Needed: the load-bearing member inside a robot's left arm, one a year. The visible shells round it are thin plastic and should not have to carry a leaning visitor.

Datum: where the arm's upright axis crosses the shoulder's level axis. The top fits a 20.2 mm socket that ends 12 mm above the datum. An M6 screw crosses it 6 mm below the datum, running straight fore and aft. The elbow's corner is 283 mm below. From there the forearm runs forward, 4 degrees below level, aimed 5 degrees to the robot's right.

The upper shell grips the member in 20.3 mm bores down to 204 mm below the datum. Discs with 20.4 mm holes hold the forearm shell 110 and 295 mm from the corner. That shell ends at 335.

Worst case: 250 N down on the forearm's end, with the arm resting on its stop 12 degrees back. No cables run through the arm.

One bent tube avoids any joint at the elbow, where the bending is greatest. The load hangs about 308 mm ahead of the bend: 77 N m. A 20 x 3 tube has 597 mm³ of section, so that is about 130 MPa, roughly half of what 6061-T6 bears before it yields.

The bend turns 86 degrees on an 80 mm radius, four times the diameter, which is tight for this temper and needs a trial bend. It starts 75 mm from the corner, at 208 mm below the shoulder, so the tube is still straight in the shell's lower bore at 204. A radius much over 84 would not be.

The forearm leg ends 320 mm from the corner, past the outer disc and inside the shell. The 6.2 mm cross hole is drilled 5 degrees off the plane of the bend. With the screw straight fore and aft, the forearm takes its aim by itself. Both ends are chamfered 0.5 mm to enter their seats.

The model, in CadQuery:

```python
"""Left arm core."""

import math
import cadquery as cq

UPPER_ARM = 283
ELBOW_TURN = 86
ARM_AIM = {1: -5, -1: -13}  # a cross screw through hub and core holds each forearm at its aim
CORE_D, CORE_WALL, CORE_BEND, CORE_TOP, CORE_REACH, CORE_HOLE = 20, 3, 80, 12, 320, 6.2
CROSS_Z = -6

turn = math.radians(ELBOW_TURN)
CORE_LEAD, CORE_CHAMFER = CORE_BEND * math.tan(turn / 2), 0.5
BEND_Z = CORE_LEAD - UPPER_ARM  # the bend starts here


def on_bend(angle):
    """A point of the elbow's arc, in YZ."""
    return CORE_BEND * (math.cos(angle) - 1), BEND_Z - CORE_BEND * math.sin(angle)


def cross_hole(side):
    """On a core; it points straight back once the arm is at its aim."""
    return (
        cq.Workplane("XZ", origin=(0, 0, CROSS_Z))
        .circle(CORE_HOLE / 2)
        .extrude(CORE_D, both=True)
        .rotate((0, 0, 0), (0, 0, 1), -ARM_AIM[side])
    )


side = 1

path = (
    cq.Workplane("YZ")
    .moveTo(0, CORE_TOP)
    .lineTo(0, BEND_Z)
    .threePointArc(on_bend(turn / 2), on_bend(turn))
    .lineTo(-CORE_REACH * math.sin(turn), -UPPER_ARM - CORE_REACH * math.cos(turn))
)

result = (
    cq.Workplane("XY", origin=(0, 0, CORE_TOP))
    .circle(CORE_D / 2)
    .circle(CORE_D / 2 - CORE_WALL)
    .sweep(path)
    # the outer rims of both ends
    .faces("%PLANE")
    .edges()
    .filter(lambda e: e.Length() > math.pi * (CORE_D - CORE_WALL))
    .chamfer(CORE_CHAMFER)
    .cut(cross_hole(side))
)
```
